Each thigh of a toy robot gets a coloured plate on its outer side; there is no paint line, so the colour has to be in the part. With two in each robot we need 200,000 a year, and one design should fit both legs.

The datum is the hip axis on the thigh's middle plane: x outward, y back, z up. The thigh has a recess with corners at y ±5, z -28; y ±10.3, z -22; y ±9.6, z 3.6; and y ±5.6, z 8.4, plus 0.15 mm all round. Its floor is at x 9.6 at z 0 and moves out by 0.2 mm for each millimetre down.

Two screw wells, 5.5 mm wide at the bottom, open in the floor at y 0, z -10.5 and -23. Their screws have 4.9 mm heads. A 3 mm screwdriver must reach them with the plate in place, but the screws mustn't fall out. Children will pick at its edges.

The screw wells are already there, so I use them to hold the plate. Two pegs of 5.45 mm reach 3.5 mm into them and are glued. Each has a hole of 3.2 mm right through to the outer face: a 3 mm driver passes, while the 4.9 mm head stays behind the peg.

The outline is symmetrical front to back, so one mould serves both legs. The plate is injection moulded in coloured ABS. It stands 5 mm above the recess floor and leans with it. The edge first rises nearly straight for 2.6 mm and then slopes in, which leaves little for fingernails to lift where the recess has a wall. With its floor at x 9.6 it has none in front: the thigh curves away and lies about 0.1 mm below the plate's edge, and 0.5 mm at the upper corner, where a fingernail gets under. So I'm asking the thigh's designer to put the recess floor 0.8 mm deeper, at x 8.8 at z 0, and the plate is drawn to sit there. Its front edge then lies about 0.7 mm below the thigh's surface, and 0.3 mm at the upper corner. The pegs still clear the screw heads by 2.9 mm.

Solid plastic 5 mm thick would sink, so the back is hollowed to a 1.4 mm wall with rounded inner corners. A 0.5 mm radius at the foot of each peg eases the change into the plate.

The part in CadQuery (millimetres):

```python
"""Thigh plate. Its two hollow pegs stand in the thigh's screw wells."""

import math
import cadquery as cq

RIB_DRAFT = 0.7
LARGE = dict(d=2.6, length=8, head=4.9, head_h=2.2, pilot=2.0, boss=5.0, well=5.5, tube=7.8)  # TAPPING 2.6x8


def tan(a):
    return math.tan(math.radians(a))


def both(half):
    """An outline that is symmetric about u = 0, from its right half."""
    return [*half, *((-u, v) for u, v in reversed(half) if u)]


def outline(corners, inset=0.0, w=0.0, lean=0.0):
    """A closed wire through corners (u = y, v = z), moved in by inset, at height x = w + lean * v."""
    p = [cq.Vector(u, v) for u, v in corners]
    points = []
    for a, b, c in zip(p[-1:] + p, p, p[1:] + p[:1]):
        d1, d2 = (b - a).normalized(), (c - b).normalized()
        n1, n2 = (cq.Vector(-d.y, d.x) for d in (d1, d2))
        tip = b + (n1 + n2) * (inset / (1 + n1.dot(n2)))
        points.append(cq.Vector(w + lean * tip.y, tip.x, tip.y))
    return cq.Wire.makePolygon(points, close=True)


def slab(corners, levels, lean=0.0):
    """An outline lofted through levels (w, inset): a drafted extrusion with chamfers."""
    wires = [outline(corners, inset, w, lean) for w, inset in levels]
    return cq.Workplane(obj=cq.Solid.makeLoft(wires, True))


def post(at, d, tip, root, draft=RIB_DRAFT):
    """A round boss, pin or hole of diameter d at its tip that widens toward its root."""
    high = abs(root - tip)
    base = cq.Plane((tip, *at), (0, 1, 0), (math.copysign(1, root - tip), 0, 0))
    cone = cq.Solid.makeCone(d / 2, d / 2 + high * tan(draft), high)
    return cq.Workplane(obj=cone.moved(base.location))


THIGH_PLATE = both([(5, -28), (10.3, -22), (9.6, 3.6), (5.6, 8.4)])
PLATE_SEAT, PLATE_LEAN, PLATE_HEIGHT = 8.8, -0.2, 5  # on a recess floor 0.8 deeper than the brief's, which gives the recess a wall in front too
PLATE_WALL, PEG_ROOT = 1.4, 0.5
THIGH_SCREWS, DRIVER_D = [(0, -10.5), (0, -23)], 3.2  # captive under the plate, which lets a 3 mm driver through


def thigh_plate_form(inset):
    return slab(
        THIGH_PLATE,
        [
            (PLATE_SEAT - inset, inset),
            (PLATE_SEAT + 2.6 - inset / 2, inset + 0.3),
            (PLATE_SEAT + PLATE_HEIGHT - inset, 2.4 + inset / 2),
        ],
        PLATE_LEAN,
    )


# The room of the half shell, with a radius of half the wall wherever two of its walls meet.
room = (
    thigh_plate_form(PLATE_WALL)
    .edges()
    .filter(lambda e: e.Center().x - PLATE_LEAN * e.Center().z > PLATE_SEAT)
    .fillet(PLATE_WALL / 2)
)

part = thigh_plate_form(0).cut(room)
for at in THIGH_SCREWS:
    seat = PLATE_SEAT + PLATE_LEAN * at[1]
    part = part.union(post(at, LARGE["well"] - 0.05, seat - 3.5, seat + PLATE_HEIGHT - 0.8))
    # the peg's root, where it meets the room
    part = (
        part.faces("%CONE")
        .faces(cq.selectors.NearestToPointSelector((seat, *at)))
        .edges("not (%CIRCLE or %LINE)")
        .fillet(PEG_ROOT)
    )
    part = part.cut(post(at, DRIVER_D, seat + PLATE_HEIGHT + 1, seat - 4))

result = part
```
